- Job: join the two bottom rails of an underwater vehicle and carry its floor.
- Datum: mid-length on the centreline, at the floor's underside.
- The rails' inner faces are at x = ±510 mm; the tube is welded between them.
- The floor lies on top, 10 mm thick, with M8 threads at x = −260, 0 and 260. Its screws must go in from below.
- The ground is 52 mm below the floor; keep 10 mm clear.
- Worst load: equipment of about 100 kg, doubled by a hard set-down. That makes 1 kN at each of x = ±165.
- Seawater to 1000 m. Trim mustn't change with depth, so hardly any air may stay trapped, and water must drain on deck.
- 30 a year.

A closed section resists bending and twist in little height, so I take 40 × 40 × 3 square tube in 6061-T6, sawn to 1020 mm and drilled. On skids 12 mm thick, it keeps 12 mm off the ground unloaded. The rails can twist, so I count on no help from them against sagging: the worst load then bends the tube down 5.6 mm and would leave 6.4 mm, which is 3.6 mm too little. So I ask the skids' designer to make them 16 mm thick, with M6 × 30 screws instead of M6 × 25. That puts the ground 56 mm below the floor and leaves 10.4 mm under the worst load; the tube stays the same.

The load bends it with 1 kN × 345 mm = 345 N m. At the middle screw hole, the weakest place, that is about 100 MPa.

Each floor screw has a Ø9 hole in the top wall and a Ø16 hole below it for head and key. The screw therefore clamps only the top wall and can't squash the tube.

The rails close both ends. A Ø10 hole underneath, 40 mm from each end, floods and drains the tube. The air leaves through Ø10 holes high in the aft wall, 1 mm below the inside of the top wall.

The part in CadQuery (millimetres):

```python
"""Cross tube. x runs along it, y astern and z up; the origin is on its axis at mid-length, 20 mm below the floor's underside."""

import cadquery as cq

FRAME_X = 530
LOW_RAIL = (20, 80)
TUBE = 40
TUBE_WALL = 3
FLOOD_D, FLOOD_IN, VENT_LAND = 10, 40, 1  # flood and air holes of the tubes; from their ends; wall left over an air hole, inside
FLOOR_SCREW_XS = (-260, 0, 260)
CLEAR = {3: 3.4, 4: 4.5, 5: 5.5, 6: 6.6, 8: 9}

size = TUBE
wall = TUBE_WALL
length = 2 * (FRAME_X - LOW_RAIL[0])
screw_xs = FLOOR_SCREW_XS

flood_xs = [side * (length / 2 - FLOOD_IN) for side in (-1, 1)]
vent_z = size / 2 - wall - VENT_LAND - FLOOD_D / 2

bottom = cq.Workplane("XY", origin=(0, 0, -size / 2))
aft = cq.Workplane("XZ", origin=(0, size / 2, 0))
top = cq.Workplane("XY", origin=(0, 0, size / 2))

tube = (
    cq.Workplane("XY")
    .box(length, size, size)
    .edges("|X")
    .fillet(wall)
    .cut(cq.Workplane("XY").box(length, size - 2 * wall, size - 2 * wall))
    .cut(bottom.pushPoints([(x, 0) for x in flood_xs]).circle(FLOOD_D / 2).extrude(wall))
    # a level tube with closed ends lets its air out at the top of its aft wall
    .cut(aft.pushPoints([(x, vent_z) for x in flood_xs]).circle(FLOOD_D / 2).extrude(wall))
    .cut(top.pushPoints([(x, 0) for x in screw_xs]).circle(CLEAR[8] / 2).extrude(-wall))
    .cut(bottom.pushPoints([(x, 0) for x in screw_xs]).circle(16 / 2).extrude(wall))
)

result = tube
```
